This part hangs under the deck of a plate store and holds the two bearings of its rotor. The deck's underside is the datum: it has a recess 50 mm across and 2 mm deep, and six M3 countersunk screws come down through it on a 43.5 mm circle. The bearings are 25 x 37 x 7 mm. The upper one's top face lies at the datum, a 19 mm spacer between the inner rings sets the lower one, and a 28 mm washer and screw head below that reach 41 mm down. The inner rings turn with the load. A 51 mm hole in the frame surrounds the part. It carries 365 N downward, or 200 N together with 10.5 N m of tilt, in a dry laboratory. We need 150 a year.

Both bearing seats must share one axis, so this is a turned piece, in 6061 aluminium, anodised with the fits masked. It is 49.96 mm across, a close fit in the deck's recess, and 42 mm long.

The seats are bored 36.98 mm for a light press on the outer rings. The upper seat is 9 mm deep and ends in a shoulder that takes the rotor's weight. The lower is 14.5 mm deep, which puts its shoulder 0.5 mm above the bearing. The spacer alone then sets that bearing, and the two shoulders can't fight it. The rest of the seat surrounds the washer.

Six M3 threads, 10 mm deep, lie in the middle of the 6.5 mm wall with 1.7 mm on either side. Weight and tilt pull the worst screw with 200/6 + 4 x 10,500/(6 x 43.5) = about 195 N, which is modest for M3.

CAD program (CadQuery, mm):

```python
"""Hub; z = 0 is its top face, in the recess 2 mm above the deck's underside."""

import cadquery as cq

PITCH = {3: 0.5, 4: 0.7, 5: 0.8, 6: 1, 8: 1, 10: 1.5}  # M8 is a fine thread
EDGE = 0.5
HUB_D, HUB_H, HUB_BORE, HUB_CIRCLE, HUB_RECESS, HUB_PILOT, HUB_PLAY = 50, 42, 33, 43.5, 14.5, 2, 0.04
BEARING_OD = 37
BEARING_B = 7
HOUSING = BEARING_OD - 0.02


def tap(places, m, depth):
    """Blind thread; the core hole goes three pitches deeper."""
    return places.cboreHole(m - PITCH[m], m, depth, depth + 3 * PITCH[m])


hub = (
    cq.Workplane("XY")
    .circle((HUB_D - HUB_PLAY) / 2)
    .circle(HUB_BORE / 2)
    .extrude(-HUB_H)
    .faces(">Z")
    .workplane(origin=(0, 0, 0))
    .hole(HOUSING, HUB_PILOT + BEARING_B)
    .faces("<Z")
    .workplane(origin=(0, 0, -HUB_H))
    .hole(HOUSING, HUB_RECESS)
    .faces("<Z or >Z")
    .edges()
    .chamfer(EDGE)
)
hub_screws = hub.faces(">Z").workplane(origin=(0, 0, 0)).polarArray(HUB_CIRCLE / 2, 0, 360, 6)
hub = tap(hub_screws, 3, 10)

result = hub
```
